Wires run through the middle of a robot joint, and this tube shields them from a shaft that spins round it at 3000 rpm in a 41 mm bore. It turns with the joint's output, up to 150 °/s, and carries that angle to an encoder at the rear. Take the rear end of the output hub as zero. The hub's 33.05 mm bore runs 39 mm forward from it, and the tube is bonded there. Rearward, a hardened seal sleeve, 35 × 40 × 17, goes on from the front end and sits at 35 to 52 mm. An encoder ring of 35 mm bore sits at 161 to 167 mm, adjustable by 1 mm, and a 35 × 44 × 5 bearing at 167.5 to 172.5. Plastic bushes of 30.08 mm press into both ends. Only seal and bearing friction load it; 1200 a year.

The load is only friction, so aluminium will do: drawn 6061 tube with both ends turned. The bushes set the bore at 30 mm. In the middle I keep 38 mm outside, a 4 mm wall, which leaves 1.5 mm to the spinning shaft.

The front steps down so that the sleeve slides on freely as far as its seat. The nose is 33 mm across, for the bond, and passes through the hub to 62 mm in front of zero. At the hub's end a step to 34.8 mm stops the tube. The sleeve slides over this relief and is pressed only on its last 17 mm, at 35.03 mm, against the 38 mm shoulder.

The rear seat is 34.97 mm across and 15 mm long. Encoder ring and bearing share it, and the 0.03 mm of play lets the ring be set to a gauge and the bearing float. The whole tube is 237 mm long.

The model, in build123d:

```python
"""Large cable tube. Keeps the wires off the fast shaft, and brings the output's angle back to the encoder.

+Z points to the front. The rear end of the output hub, the brief's zero, lies at z = -5.
"""

from build123d import *

class Sizes:
    """A set of named sizes."""

    def __init__(self, **sizes):
        self.__dict__.update(sizes)


SHOULDER_R, ELBOW_R, WRIST_R = 109, 95, 65
JOINT_TABLE = dict(
    name=("Large", "Medium", "Small"),  # J1 and J2, J3, J4 to J6
    # Strain wave gear. J3 to J6: the catalogue's hollow units 40 and 25, with output faces, seal lands and motor pilots made to order.
    # J1 and J2: a cup component set 50 in a housing that is made here (GEAR), because the hollow unit 50 is as wide as the link
    size=(50, 40, 25), ratio=(120, 100, 100), gear_nm=(688, 345, 87),
    flange_d=(200, 170, 110), flange_t=(37, 14, 9), flange_pcd=(190, 158, 102), flange_n=(18, 12, 12), flange_m=(6, 6, 4), flange_screw=(50, 25, 16),
    body_d=(176, 140, 90), body_len=(68, 40, 27.5),
    out_z=(31, 30, 21), out_d=(135, 118, 76), out_pcd=(100, 92, 60), out_m=(10, 8, 5), out_screw=(50, 30, 20), dowel=(6, 6, 4), dowel_len=(20, 20, 14),
    # from the dowel to the first and to the second screw on either side. In a wrist housing a key reaches all twelve past the next joint: the first two behind its board, the others before it
    out_start=((15, 45), (15, 45), (50, 84)),
    wave_d=(120.6, 55, 35), wave_bore=(52, 46, 29), in_z=(-60.5, -48, -33.5), in_d=(76, 70, 45), in_pcd=(61, 61, 38.5), in_m=(4, 4, 3), in_screw=(45, 45, 35),
    neck=(15, 0, 0),  # of the rotor shaft, for the input bearing that a component set lacks
    gear_grams=((1600, 650, 950), (4600, 1450, 640), (1350, 420, 190)),  # fixed part, output, wave generator
    # the links' faces; the seam seals are made to order. rib: from and to, where the link takes the heat of motor and drive
    skin_r=(SHOULDER_R, ELBOW_R, WRIST_R), ledge=(16, 14, 10), web=(14, 12, 7), web_rim=(10, 9, 6), web_hole=(74, 66, 44), disc_t=(21, 6, 4), pilot=(6, 9.5, 7.5),
    land_d=(202, 170, 110), seal_d=(212, 180, 120), seal_w=(7, 6, 5), rib=((-74, -92), (-43, -56), None),
    # motor, stacked and wound to order for 96 V; amps: r.m.s. at its continuous torque
    stator_d=(150, 115, 70), stack=(35, 35, 25), winding=(7.5, 7, 5), gap_d=(116, 90, 55), rotor_bore=(98, 72, 45), slots=(36, 24, 18), poles=(42, 20, 16),
    motor_nm=(12.6, 6.4, 1.8), motor_amps=(38, 22, 9.5), motor_grams=((1230, 800, 850), (990, 270, 640), (270, 50, 150)),
    casing_d=(157, 122, 76), collar_d=(174, 138, 89), casing_t=(28, 18, 4), casing_pcd=(165, 130, 83), casing_n=(8, 6, 6), casing_m=(4, 4, 3), casing_screw=(35, 25, 10), lead_notch=(20, 20, 12),
    # at the joint, N m and degrees a second. Rated: the motor through the gear at 75%, or the gear's limit of mean torque if that is lower; peak: the gear's repeated peak.
    # J2 nears its rating only with the full load at full reach; the mean of a palletizing cycle is about 800 N m at 1000 rpm, at which its gear lasts over 12000 hours (L10).
    # It can't keep that up without pauses: it loses about 350 W (80 W while it only holds) and the sealed skin sheds 5 W/K, so turning a third of the time warms it 35 K. The thermistors slow a cycle that runs hotter
    rated=(1050, 480, 135), peak=(1400, 730, 204), speed=(150, 200, 300),
    # each brake holds about twice its joint's full load or more, and slips under the gear's limit of momentary torque
    brake_d=(130, 110, 68), brake_len=(28, 26, 17), brake_pcd=(120, 100, 61), brake_m=(4, 4, 3), brake_screw=(25, 25, 16), sink_screw=(45, 45, 30), brake_nm=(20, 12, 2), brake_amps=(0.5, 0.3, 0.2),
    brake_grams=((1800, 190), (1150, 130), (270, 30)),
    # the encoder housing is the drive's heat sink. In the arm its skirt passes the brake and slides over the casing, on thermal paste
    skirt_d=(157, 122, 68), skirt=(36, 34, 2), sink_d=(164, 136, 88),
    # bearings, tube and encoders, which the large and the medium joint share
    rear=("Arm", "Arm", "Wrist"),
    journal=(50, 50, 30), bearing_d=(65, 65, 42), shaft_bore=(41, 41, 24), flats=(47, 47, 28), ring_seat=(46, 46, 27), boss_d=(72, 72, 48),
    tube_d=(38, 38, 22), tube_bore=(30, 30, 16), tube_nose=(33, 35, 20), tube_seat=(35, 35, 20), bush_bore=(27, 27, 14), steady_d=(44, 44, 27), steady_w=(5, 5, 4),
    track_d=(76, 76, 48), inner_track_d=(55, 55, 34), reader_pcd=(64, 64, 39),
    board_d=(150, 136, 88), board_pcd=(140, 126, 80), board_hole=(34, 34, 20), pad=((18, 80), (18, 80), (12, 40)), pad_x=(-42, -42, -25.5), lead_bay=(34, 34, 22),
    # sockets on the drive board; of the bus, the one that comes in and the one that goes on
    power_plugs=(((6, 42), (6, -42)), ((6, 40), (10, -44)), ((-2, 37), (-2, -37))), mega_fits=(2, 1, 0), bus_plugs=(((37, 47), (37, 36)), ((33, 47), (33, 36)), ((19, 19), (29.5, 17.5))),
    motor_plug_x=(-25.5, -25.5, -16.3), thermistor_plug=((-62, -17), (-56, -15.5), (-14, -35.5)), signal_plug=((53, 6), (43, 6), (25, 5.5)),
)
CROSSED_ROLLER_BEARING_D = 120  # bore
CROSSED_ROLLER_BEARING_OD = 180  # outer diameter
CROSSED_ROLLER_BEARING_B = 25  # width
GEAR = Sizes(spline_d=170, spline_w=22, spline_pcd=150, spline_n=16, spline_m=8, spline_screw=40, spline_thread=19, pitch_d=127, cup_len=34.5, cup_wall=1.5,
             boss_d=80, boss_t=10.5, boss_bore=40, boss_pcd=60, boss_n=8, boss_m=14, boss_screw=25, boss_thread=18, boss_z=-1, boss_pilot=4,
             bearing=(CROSSED_ROLLER_BEARING_D, CROSSED_ROLLER_BEARING_OD, CROSSED_ROLLER_BEARING_B), shoulders=(133, 164), room_d=135, input_bearing=(70, 90, 10), output_seal=(135, 160, 12), tube_seal=(40, 52, 7),
             sleeve=(35, 40, 17), sleeve_grip=0.03, land_w=4.5, input_shoulder=(85, 1.5), retainer_d=115, retainer_t=1.5, retainer_pcd=107, retainer_m=3, retainer_screw=8,
             bench_m=4, bench_screw=16, bench_thread=12, clamp_pilot=2, lightening=(82, 12, 36))  # lightening holes of the rotor shaft: circle, diameter, depth
GEAR.spline_z = GEAR.boss_z - GEAR.cup_len  # where the circular spline seats
GEAR.plate_z = GEAR.spline_z - GEAR.spline_w
GEAR.head_z = GEAR.plate_z - 2
SHIM_T, NIP = 0.5, 0.03
PLAY = 0.03
LINK_PLAY = 0.1
SPIGOT = 1.5
BEARING_W = 7
ROTOR_COLLAR = 1.5
ENCODER_ROOM = 13.5
ENCODER_FLOOR = 6.5
SHAFT_END = -6
SPACER = 4
WRAP_GAP = 0.8


def joint_size(column):
    """One column of the table, with the levels along the axis that follow from it."""
    j = Sizes(**{name: row[column] for name, row in JOINT_TABLE.items()})
    j.seat_d, j.pilot_d, j.rib_d = j.body_d + LINK_PLAY, j.out_d + LINK_PLAY, j.collar_d + 2 * WRAP_GAP  # the links' bores
    j.face_z = j.out_z + j.disc_t  # where the next link seats
    j.step_z = j.face_z - j.pilot  # floor of the next link's skirt
    j.dowel_floor = j.face_z + j.dowel + 1.5  # the link's blind hole shuts the dowel in
    j.rotor_z = j.in_z - j.neck - ROTOR_COLLAR  # front end of the rotor
    j.stack_z = j.rotor_z - 2 - j.stack  # rear end of the laminations
    j.hub_z = j.stack_z - 2  # rear end of the rotor
    j.in_head_z = j.in_z + 2 * j.in_m - j.in_screw if j.neck else j.hub_z
    j.wall_z = j.stack_z - j.winding - 2  # inside of the casing's rear wall
    j.brake_z = j.wall_z - BEARING_W - 0.5
    j.encoder_z = j.brake_z - j.brake_len
    j.floor_z = j.encoder_z - ENCODER_ROOM
    j.rear_z = j.floor_z - ENCODER_FLOOR
    j.board_z = j.rear_z - SPACER
    j.tube_ends = j.face_z + 5, j.rear_z - 1
    j.brake_head_z, j.sink_head_z = (j.brake_z + 1.5 * j.brake_m - length for length in (j.brake_screw, j.sink_screw))
    j.spot_d = j.out_pcd + 2 * j.out_m + 2  # back face under the output screws
    return j


LARGE, MEDIUM, SMALL = (joint_size(column) for column in range(3))
GEAR.bearing_z = LARGE.out_z - GEAR.bearing[2]
GEAR.rim_z = LARGE.out_z - GEAR.clamp_pilot  # the outer ring stands proud of its housing, and centres the clamp ring
GEAR.flange_head_z = LARGE.out_z + 7
GEAR.shoulder_z = GEAR.bearing_z - SHIM_T + NIP  # of housing and hub
GEAR.retainer_z = LARGE.in_z - GEAR.input_bearing[2] - SHIM_T + NIP
GEAR.sleeve_z = LARGE.in_z + 3.5


def chamfered(profile):
    """(radius, z) corners of a turned profile that is given as (diameter, z) or (diameter, z, chamfer)."""
    corners, points = [Vector(p[0] / 2, p[1]) for p in profile], []
    for k, (corner, given) in enumerate(zip(corners, profile)):
        if len(given) == 3:
            points += [corner + (other - corner).normalized() * given[2] for other in (corners[k - 1], corners[(k + 1) % len(corners)])]
        else:
            points.append(corner)
    return [(p.X, p.Y) for p in points]


def turned(profile, at=Plane.XY):
    """The body of revolution of a profile about the Z axis of a plane."""
    with BuildPart(mode=Mode.PRIVATE) as body:
        revolve(Face(Wire.make_polygon([(r, 0, z) for r, z in chamfered(profile)])), Axis.Z)
    return at * body.part


def sleeve_seat():
    """On the large tube: the shoulder at the hub, a relief over which the seal's sleeve slides, and its seat."""
    (bore, _, length), nose, stop = GEAR.sleeve, GEAR.boss_z - GEAR.boss_pilot, GEAR.sleeve_z
    return [(LARGE.tube_nose, nose), (bore - 0.2, nose), (bore - 0.2, stop + length + 1), (bore + GEAR.sleeve_grip, stop + length), (bore + GEAR.sleeve_grip, stop), (LARGE.tube_d, stop, 0.3)]


def tube_profile(j):
    (front, rear), ring_z = j.tube_ends, j.encoder_z + SHAFT_END
    shoulder = sleeve_seat() if j is LARGE else [(j.tube_nose, j.out_z - SPIGOT), (j.tube_d, j.out_z - SPIGOT, 0.5)]
    return [(j.tube_bore, front, 0.4), (j.tube_nose, front, 0.4), *shoulder, (j.tube_d, ring_z, 0.5), (j.tube_seat - PLAY, ring_z), (j.tube_seat - PLAY, rear, 0.4), (j.tube_bore, rear, 0.4)]


j = LARGE

with BuildPart() as tube:
    add(turned(tube_profile(j)))

result = tube.part
```
